Two of these a year share the lower half of a flooded hull with a cup that holds an emergency drop weight and two lamps. They lie end to end, meeting at the cup's middle, each 146 mm long, under a unit 150 mm across on the hull's axis. The cup is 94 mm square from 77 mm below the axis, with wings 48 mm wide and 192 mm long overall from 104 mm down. It is glued to one float, and carries a 1.4 kg weight; a charging socket's holder is glued to the other's far end. Cables with 19 mm plugs run lengthwise 58 mm either side of the middle, from axis level to 78 mm below it, and the cup's leads join them sideways. Frame bars 25 mm wide, inner faces at 120.3 mm, lie 45 degrees either side of the keel; the skin's inside is at 136 mm. Pressure reaches 200 bar.

The cup straddles the joint, so each float gives up half of its room. I start from a half ring of rigid syntactic foam, 135 mm outside radius and 76 mm inside, and notch one end.

The notch is 96 mm long, half of the wings' 192 mm, so the wing's end face meets foam and can be glued there. It is 116 mm wide, which brings its sides to the middle of the cable ways. The cup's leads then go straight across into them, with no extra holes. The last 50 mm of length keeps its full depth and ties the two legs together.

The cable ways are 26 mm wide slots, for the 19 mm plugs, and open toward the axis. Pockets 46 mm wide, with floors at 120.15 mm, let the frame bars hold the float. All of it is routed from a block, with 10.5 mm corners in the pockets.

The part in FreeCAD (millimetres):

```python
"""Well float. Two of them, end to end, leave room for the release cup.

Drawn keel up: z runs along the hull's axis from the cup's middle, and y points from the axis to the keel.
"""

import FreeCAD as App
import Part
from FreeCAD import Vector

UP = Vector(0, 0, 1)


def pair(x, y, z):
    return [Vector(x, y, z), Vector(-x, y, z)]


HULL_R = 140
STRINGER_W = 25
STRINGER_R = 120.3
STRINGER_ANGLES = (45, 135, 225, 315)
WAY_Y = 58
WAY_Z = 78
WAY_D = 26
FLOAT_R = 135
FLOAT_BORE = 76
FLOAT_CORNER = 10.5
FLOAT_PLAY = 0.15
CELL_FLOAT_T = 146
LAMP_WING = (192, 48)


def half_float_disc(r=FLOAT_R):
    """The keel half of the hull's section, with flats that the stringers hold."""
    disc = Part.makeCylinder(r, CELL_FLOAT_T, Vector(0, 0, 0), UP, 180)
    width = STRINGER_W + 2 * FLOAT_CORNER
    notch = Part.makeBox(30, width, CELL_FLOAT_T, Vector(STRINGER_R - FLOAT_PLAY, -width / 2, 0))
    corners = [e for e in notch.Edges if e.BoundBox.ZLength > CELL_FLOAT_T / 2]
    notch = notch.makeFillet(FLOAT_CORNER, corners)
    return disc.cut([notch.rotated(Vector(0, 0, 0), UP, angle) for angle in STRINGER_ANGLES])


def cable_ways():
    r = WAY_D / 2
    ways = []
    for middle in pair(WAY_Y, WAY_Z / 2, 0):
        low = middle - Vector(0, WAY_Z / 2, 0)
        high = middle + Vector(0, WAY_Z / 2, 0)
        side = Vector(r, 0, 0)
        end = Vector(0, r, 0)
        outline = Part.Wire([
            Part.LineSegment(low + side, high + side).toShape(),
            Part.Arc(high + side, high + end, high - side).toShape(),
            Part.LineSegment(high - side, low - side).toShape(),
            Part.Arc(low - side, low - end, low + side).toShape(),
        ])
        ways.append(Part.Face(outline).extrude(UP * CELL_FLOAT_T))
    return ways


def half_collar(cut_out):
    collar = half_float_disc().cut(Part.makeCylinder(FLOAT_BORE, CELL_FLOAT_T))
    return collar.cut(cut_out)


def make_cell_float():
    return half_collar(cable_ways())


lamp_room = Part.makeBox(2 * WAY_Y, 2 * HULL_R, LAMP_WING[0], Vector(-WAY_Y, -HULL_R, -LAMP_WING[0] / 2))

result = make_cell_float().cut(lamp_room).removeSplitter()
Part.show(result)
```
